This cover closes the top of an underwater vehicle and holds a foam float that is bonded inside. Dimensions are in mm aft of the bow, up from the floor and out from the centre line.

- It rests on two side rails at 137 up, 100 to 120 out. They take M4 screws at 113 out and 312, 385 and 455 aft.
- Chassis posts with their screw heads reach 98 out, at 187 up and 378 aft.
- At the front it spans a camera housing 172 across, whose axis lies across the vehicle at 121 aft and 121 up.
- A vertical duct with a 120 mm rim passes through the top at 315 aft.
- A thruster draws and blows sideways at 256 aft and 143 up, in an 80 mm stream.
- Two stern thrusters draw water through the sides near 435 aft: at least 2,400 mm² a side.
- A clamp above leaves 238 of height up to 170 aft, and 245 up to 224 aft.
- A grille is bonded inside the front of the crown, 138 to 148 aft and from 207 up. An M4 screw with a 9 mm washer also holds it, down through the crown at 143 aft. The float begins behind it, at 168 aft under the crown.
- It floods and must let its air out. 150 a year; no large production moulds.

At 150 a year a cover this size does not earn an injection mould. I thermoform it from ABS over a male tool, which sets the inner face, and that is the face the float is bonded to. The wall is 3 mm, and the sides lean 3 degrees so that it comes off.

The inside is 102 mm from the middle at the foot and still clears the posts' screw heads higher up. The crown starts at 230 under the clamp and rises to 250 amidships. A flange out to 119 lies on the rails and takes six screws.

All openings are trimmed after forming. An arch of 90 mm radius clears the camera housing by 4 mm. A 90 mm arch in each side, open below, passes the sideways stream, and a 120.1 mm hole takes the duct's rim.

Each stern intake is 78 x 36 mm with 10 mm corners, about 2,700 mm². A 5 mm hole near the front of the crown lets trapped air out. The grille's screw has a 4.5 mm hole, and its washer a flat 10 mm across, milled at 229.4 up.

The model, in build123d:

```python
"""Top shell."""

import math
from functools import cache
from build123d import *

WIDTH = 320
HEIGHT = 269
BOND = 0.1
CAM_Y, CAM_Z = 121, 121
RAIL_H = 32
SWAY_WINDOW = 90
SWAY_WEB_Z = 155
SHELL_T, SHELL_W, SHELL_FLANGE, SHELL_FOOT, SHELL_DRAFT = 3, 102, 119, 6, 3
SHELL_Y, SHELL_STEP = 136, 37.5
SHELL_ROWS = [(230, 3.0), (232, 3.0), (240, 3.0), (247, 3.2), (249, 3.6), (250, 4.2), (250, 4.7), (250, 5.0), (248, 5.0), (242, 5.0), (229, 5.0)]  # crown height, fullness
SHELL_SCREW_X, SHELL_SCREW_Y, SHELL_ARCH_R = 113, (312, 385, 455), 90
SHELL_VENT = (5, 164)  # it lets the air out between grille and float
INTAKE_Y = (395, 473)
INTAKE_Z = (146, 182)
INTAKE_R = 10
RIM_D = 120
GRILLE_Y = 138
GRILLE_T = 10
GRILLE_Z = 207
SWAY_Y = 256
SWAY_Z = 143
HEAVE_Y = 315
CLEAR = {2: 2.4, 2.5: 2.9, 3: 3.4, 4: 4.5, 5: 5.5, 6: 6.6}
DOWN = (Align.CENTER, Align.CENTER, Align.MAX)
SIDES = (1, -1)


def sink(d, depth):
    """A flat-bottomed hole down from the places at hand."""
    Cylinder(d / 2, depth, align=DOWN, mode=Mode.SUBTRACT)


RAIL_TOP = CAM_Z + RAIL_H / 2


def shell_arch(row, wall):
    """Points across the shell at one row, wall outside its inner face, from the port foot over the crown."""
    crown, full = SHELL_ROWS[row]
    middle = min(max(row, 1), len(SHELL_ROWS) - 2)
    before, here, after = [high for high, _ in SHELL_ROWS[middle - 1:middle + 2]]
    slope = ((after - before) / 2 + (row - middle) * (after - 2 * here + before)) / SHELL_STEP
    foot, lean = RAIL_TOP + SHELL_FOOT, math.tan(math.radians(SHELL_DRAFT))
    rise = crown - SHELL_T - foot

    def inner(turn):
        size = (abs(math.cos(turn)) ** full + abs(math.sin(turn)) ** full) ** (-1 / full)
        high = rise * size * math.sin(turn)
        return Vector((SHELL_W - lean * high) * size * math.cos(turn), foot + high)

    points = []
    for turn in (k * math.pi / 24 for k in range(25)):
        way = (inner(min(turn + 1e-4, math.pi)) - inner(max(turn - 1e-4, 0))).normalized()
        out = Vector(way.Y, -way.X) if 0 < turn < math.pi - 1e-6 else Vector(math.cos(turn), 0)
        points.append(inner(turn) + out * wall * math.hypot(1, slope * out.Y * (inner(turn).Y - foot) / rise))
    return points


def shell_section(row, inside, outside, flange=SHELL_FLANGE):
    """The wall between two arches, with its flanges; with inside = None, all that lies under the outer arch."""
    y = SHELL_Y + row * SHELL_STEP
    with BuildSketch(Plane.XZ.offset(-y)) as section:
        with BuildLine():
            for wall in (inside, outside):
                if wall is not None:
                    arch = shell_arch(row, wall)
                    Spline(*arch)
                    for s, end in ((1, arch[0]), (-1, arch[-1])):
                        heel = (s * (SHELL_W + SHELL_FOOT), RAIL_TOP + wall)
                        RadiusArc(end, heel, -s * (SHELL_FOOT - wall))
                        Line(heel, (s * flange, RAIL_TOP + wall))
            low = RAIL_TOP + (-10 if inside is None else inside)
            for s in SIDES:
                Line((s * flange, low), (s * flange, RAIL_TOP + outside))
            if inside is None:
                Line((flange, low), (-flange, low))
        make_face()
    return section.sketch


GRILLE_SCREW_Y, GRILLE_SEAT = GRILLE_Y + GRILLE_T / 2, SHELL_ROWS[0][0] - 0.6


@cache
def make_top_shell():
    with BuildPart() as shell:
        loft([shell_section(row, 0, SHELL_T) for row in range(len(SHELL_ROWS))])
        with Locations((0, CAM_Y, CAM_Z)):
            Cylinder(SHELL_ARCH_R, WIDTH, rotation=(0, 90, 0), mode=Mode.SUBTRACT)
        with BuildSketch(Plane.YZ):  # for the sway thruster and the surge intakes
            with Locations((SWAY_Y, SWAY_Z)):
                Circle(SWAY_WINDOW / 2)
            with Locations((SWAY_Y, SWAY_WEB_Z)):
                Rectangle(SWAY_Y - CAM_Y, RAIL_H, align=(Align.MAX, Align.MAX))
            with Locations((INTAKE_Y[0], INTAKE_Z[0])):
                RectangleRounded(INTAKE_Y[1] - INTAKE_Y[0], INTAKE_Z[1] - INTAKE_Z[0], INTAKE_R, align=(Align.MIN, Align.MIN))
        extrude(amount=WIDTH / 2, both=True, mode=Mode.SUBTRACT)
        for y, d in ((HEAVE_Y, RIM_D + BOND), SHELL_VENT[::-1]):
            with Locations((0, y, HEIGHT)):
                sink(d, HEIGHT - GRILLE_Z)
        with Locations(*[(s * SHELL_SCREW_X, y, RAIL_TOP + 2 * SHELL_T) for s in SIDES for y in SHELL_SCREW_Y]):
            sink(CLEAR[4], 3 * SHELL_T)
        with Locations((0, GRILLE_SCREW_Y, HEIGHT)):
            sink(10, HEIGHT - GRILLE_SEAT)
            sink(CLEAR[4], HEIGHT - GRILLE_Z)
    return shell.part


result = make_top_shell()
```
